A walk-behind glass lifter has a thin plastic hood over its front half. This part carries the hood's lower rim along one side of the chassis.

- It joins the flat outer face of a 10 mm steel side rail. Datum: the rail's lower edge where it meets the bulkhead.
- The rim is level, 65 mm above the datum, and needs support from the bulkhead forward over at least 500 mm.
- The rim's wall is 3 mm thick. Its outer face runs from 14 mm off the rail at the bulkhead to 9 mm off at the front, and must not overhang.
- A thin upright sill plate is welded along the outside and keeps the rim in.
- Nothing may hang below the rail.
- Load: the hood and a person leaning on it, about 1 kN.
- Site dirt and showers. 300 a year.

The rim needs a level shelf as deep as its furthest point from the rail, 14 mm, with a straight outer face for the sill. A plain bar of 15 mm S355 plate on edge gives both: its cut upper edge is the shelf, and the sill stands 1 mm clear of the rim at the rear. No fold or bracket is needed, and the plate welds straight to the rail.

It is 508 mm long and 64.8 mm high. The height runs from the rail's lower edge to 0.2 mm under the rim, so the piece is flush below and easy to set for welding. The 1 kN is nothing for this section; the rim sets the thickness, not the load. The price is weight, about 3.9 kg a piece, where a folded angle would weigh less. It is a rectangle with no holes, so cutting is its only operation before welding, after which it is painted with the chassis.

The part in FreeCAD (millimetres):

```python
"""Ledge, drawn from the side: x runs rearward from the front axle, y up from the ground, z through the plate.
The datum, the rail's lower edge at the bulkhead, is at x = 698, y = 190."""

import FreeCAD as App
import Part
from FreeCAD import Vector

FLOOR_Z = 190
BULKHEAD_X = 698
COVER_X = 731
HOOD_LOW = 255
SILL_X = (190, COVER_X - 2)
LEDGE_T = 15

ledge = Part.makeBox(
    BULKHEAD_X - SILL_X[0],
    HOOD_LOW - 0.2 - FLOOR_Z,
    LEDGE_T,
    Vector(SILL_X[0], FLOOR_Z, 0),
)

result = ledge
Part.show(result)
```
